The tail of a spraying drone holds its power board, plugs and leads. They need a cover against spray, sun and hands, removable for service.

Datum: top of the support plate, above the middle of the rear frame member; x rearward.
- Plate: 4.5 mm holes at x = 24 and 68, y = ±130, for 4.2 mm screws from below.
- Battery, which lifts straight out: its head ends at x = -23 and is 236 mm wide, and its body is slightly smaller. A plug nose, 88 mm wide, reaches x = 34, with its underside 11 mm up. Fingers need room round the nose.
- Frame corners and arm hinges, with their bolts, stand up to 2.4 mm above the plate forward of x = 20.
- The battery's guides stand beside it up to x = -53, and its socket has ears out to y = ±60 between x = -6 and 10. Both rise 10 mm above the plate.
- The electronics reach 62 mm below the plate; the lowest 8 mm may stay open for air.

No screw should show on top, where water would stand. 400 a year, outdoors.

Sun rules out ordinary ABS; ASA keeps its colour and toughness outdoors. The solvents in some pesticides can crack both, most of all round the screws, so a screwed sample has to stand them before the tool is ordered. Thermoforming would need a cheaper tool, but it can't form the screw bosses, so the cover is injection moulded with an even 2.5 mm wall.

Four tapered bosses reach down from the roof to the plate. The screws enter them from below, and the top stays closed. The bosses are slim, about 8 mm at the roof.

The skirt hangs 54 mm below the plate. Forward of x = 20 it is cut away up to 3 mm above the plate, which clears the frame and hinges. A bay open to the front surrounds the battery and leaves nearly 8 mm behind its plug nose. Round the bay the roof is sunk in a shallow tray with sloping sides, so that fingers get at the nose.

Walls lean 1.5°, and the parting line follows the hem and steps up over the cut-away. The tool therefore needs no slides.

The model, in CadQuery:

```python
"""Tail cover. The brief's datum lies at x = 300, z = 494 here."""

import math
import cadquery as cq

ARM_Z = 462
BOX_H = 60
FRAME_TOP = ARM_Z + BOX_H / 2
COVER_T, COVER_R, COVER_HEM, COVER_SILL, COVER_NOTCH, DRAFT = 2.5, 4, 440, 497, 320, 1.5
TAIL_PLAN = [(247, 187), (356, 187), (388, 150), (401, 40)]
TAIL_TOP, TAIL_TOP_Y, TAIL_BROW = 533, 166, [(374, 533), (398, 508)]
TAIL_TRAY, TAIL_TRAY_Z, TAIL_TRAY_SLOPE = [(230, 108), (362, 62)], 519, 62
TAIL_BAY = [(200, 125), (280, 125), (282, 97), (318, 62), (340, 48)]
TAIL_BOSSES = [(x, y) for x in (324, 368) for y in (-130, 130)]
DECK_T = 2
DECK_TOP = FRAME_TOP + DECK_T
X, Y, Z = cq.Vector(1, 0, 0), cq.Vector(0, 1, 0), cq.Vector(0, 0, 1)
BOTH = (-1, 1)


def tan(a):
    return math.tan(math.radians(a))


def mirrored(half):
    """A plan that is symmetric about x, from its +y half."""
    return [(x, -y) for x, y in half] + half[::-1]


def inset(points, by):
    """A polygon with each side moved inward."""
    corners = [cq.Vector(x, y, 0) for x, y in points]
    normals = [Z.cross(b - a).normalized() for a, b in zip(corners, corners[1:] + corners[:1])]
    moved = [p + (m + n) * (by / (1 + m.dot(n))) for p, m, n in zip(corners, normals[-1:] + normals, normals)]
    return [(p.x, p.y) for p in moved]


def bevel(body, a, b, across, wall=0):
    """Cuts away what lies above the line from a to b, each (across, z); with wall, that much lower."""
    p, q = (across * u + Z * z for u, z in (a, b))
    normal = (q - p).cross(Z.cross(across)).normalized()
    normal = normal if normal.z > 0 else normal * -1
    plane = cq.Plane(origin=p - normal * wall, normal=normal)
    return body.cut(cq.Workplane(plane).rect(1000, 1000).extrude(200))


def hood(plan, top, slopes, t, bottom=COVER_HEM):
    """A drafted block on a plan, with bevels (from, to, axis) and rounded edges; with t, the room within such a wall."""
    body = (
        cq.Workplane("XY", origin=(0, 0, bottom))
        .polyline(inset(plan, t))
        .close()
        .extrude(top - t - bottom, taper=DRAFT)
    )
    for a, b, across in slopes:
        body = bevel(body, a, b, across, t)
    return body.edges().filter(lambda e: e.Center().z > bottom + 1).fillet(COVER_R - t)


def flanks(low, high):
    return [((s * low[0], low[1]), (s * high[0], high[1]), Y) for s in BOTH]


def bay(plan, t):
    """What a cover leaves free on a plan, drafted the other way."""
    rise = 160
    return (
        cq.Workplane("XY", origin=(0, 0, COVER_HEM))
        .polyline(inset(plan, -t))
        .close()
        .workplane(offset=rise)
        .polyline(inset(plan, -t - rise * tan(DRAFT)))
        .close()
        .loft()
    )


def tray(t, depth=24):
    """The sloped, round-cornered tray in the top."""
    floor = inset(mirrored(TAIL_TRAY), -t * tan((90 - TAIL_TRAY_SLOPE) / 2))
    spread = depth * tan(TAIL_TRAY_SLOPE)
    rim = inset(floor, -spread)
    low = cq.Sketch().polygon(floor + floor[:1]).vertices().fillet(12)
    high = cq.Sketch().polygon(rim + rim[:1]).vertices().fillet(12 + spread)
    return (
        cq.Workplane("XY", origin=(0, 0, TAIL_TRAY_Z - t))
        .placeSketch(low, high.moved(cq.Location((0, 0, depth))))
        .loft()
    )


def sill():
    """What a cover's skirt leaves free over the frame and the hinges."""
    notch = [(COVER_NOTCH + 10, COVER_HEM - 1), (COVER_NOTCH, COVER_SILL), (200, COVER_SILL), (200, COVER_HEM - 1)]
    hinges = mirrored([(COVER_NOTCH - 10, TAIL_BAY[-2][1] + 18), (TAIL_BAY[-1][0] + 12, TAIL_BAY[-2][1] + 18)])
    return (
        cq.Workplane("XZ")
        .polyline(notch)
        .close()
        .extrude(220, both=True)
        .union(
            cq.Workplane("XY", origin=(0, 0, COVER_HEM - 1))
            .polyline(hinges)
            .close()
            .extrude(COVER_SILL - COVER_HEM + 1, taper=4)
        )
    )


def tail_form(t=0):
    side = TAIL_PLAN[0][1] - 2
    slopes = flanks((side, COVER_SILL), (TAIL_TOP_Y, TAIL_TOP)) + [(*TAIL_BROW, X)]
    return hood(mirrored(TAIL_PLAN), TAIL_TOP, slopes, t).cut(tray(t)).cut(bay(mirrored(TAIL_BAY), t))


boss_h = TAIL_TOP - COVER_T - DECK_TOP
bosses = cq.Workplane("XY", origin=(0, 0, DECK_TOP)).pushPoints(TAIL_BOSSES)

result = (
    tail_form()
    .cut(tail_form(COVER_T))
    .cut(sill())
    .union(bosses.eachpoint(cq.Solid.makeCone(3.6, 4.1, boss_h + 0.5)))
    .cut(bosses.eachpoint(cq.Solid.makeCone(1.8, 1.55, boss_h)))
)
```
